Lid for the wiring box on a welding robot's elbow, opened whenever a cable is changed.

All positions (x, z) in mm from the elbow axis, on the box's flat face:

- Box corners: (52, 104), (156, 106), (148, 280), (50, 280), rounded to a radius of 14 at the bottom two and 10 at the top two.
- M5 threads in the casting: (58, 272), (140, 272), (146, 155), (59, 155).
- A connector block, 42 wide and 84 high, hangs inside on two M4 screws at (107, 208) and (131, 208).
- Two clamps for a 16 mm welding conduit sit outside, each on two M5 screws: (81.2, 146.1) with (90.7, 161.4), and (88.2, 210.3) with (74.4, 221.9).
- A rubber cable gland fills a slot in the bottom edge from x = 80 to 124. It stands 1 mm proud and the lid must squeeze it.
- Spatter outside, IP65, 400 a year.

Everything this lid carries sits on one plane, so I leave it flat: a single laser-cut blank of 2 mm S235 with the box's own outline and rounded corners. It needs no bend and no tool, and it bears on the full width of the box wall for the gasket.

The conduit clamps are screwed on from outside after the lid is closed, when nobody can hold a nut behind it. Their four holes are drilled to 6.4 mm for self-clinching M5 nuts. The nuts' heads stay about 5 mm clear of the connector block, whose edge is at x = 98. The block's own screws get 4.5 mm holes and the lid's screws 5.5 mm.

The weak place is the bottom edge. It lies some 50 mm below the nearest screws and still has to squeeze the rubber gland. Whether 2 mm holds it flat enough to seal must be tested.

The model, in CadQuery:

```python
"""Elbow cover, drawn flat: x and y here are the brief's x and z. The box's face is at z = 0, and z points out of the box."""

import cadquery as cq

CLEAR = {3: 3.4, 4: 4.5, 5: 5.5, 6: 6.6, 8: 9, 10: 11, 16: 18}
SHEET_T = 2
ELBOW_BOX = [(52, 104, 14), (156, 106, 14), (148, 280, 10), (50, 280, 10)]
ELBOW_BOX_SCREWS = [(58, 272), (140, 272), (146, 155), (59, 155)]
CLAMP_HOLES = [(-9, 26), (9, 26)]
CLINCH_HOLE = 6.4  # for self-clinching nuts M5
ELBOW_CLAMPS = [(108, 140, 58), (98, 236, 140)]
ELBOW_JUNCTION = (119, 208)
JUNCTION_HOLES = [(-12, 0), (12, 0)]


def clinch_holes(clamps):
    """Each conduit clamp's place on its cover: x along the conduit, y toward the bracket's foot."""
    places = [cq.Location((u, v, 0), (0, 0, 1), slope) for u, v, slope in clamps]
    return [(place * cq.Location((x, y, 0))).toTuple()[0] for place in places for x, y in CLAMP_HOLES]


def junction_holes(junction):
    return [(junction[0] + u, junction[1] + v) for u, v in JUNCTION_HOLES]


sheet = cq.Workplane("XY").polyline([(u, v) for u, v, r in ELBOW_BOX]).close().extrude(SHEET_T)
for u, v, r in ELBOW_BOX:
    sheet = sheet.edges(cq.selectors.NearestToPointSelector((u, v, SHEET_T / 2))).fillet(r)

result = (
    sheet.faces(">Z").workplane(origin=(0, 0, 0))
    .pushPoints(ELBOW_BOX_SCREWS).hole(CLEAR[5])
    .pushPoints(junction_holes(ELBOW_JUNCTION)).hole(CLEAR[4])
    .pushPoints(clinch_holes(ELBOW_CLAMPS)).hole(CLINCH_HOLE)
)
```
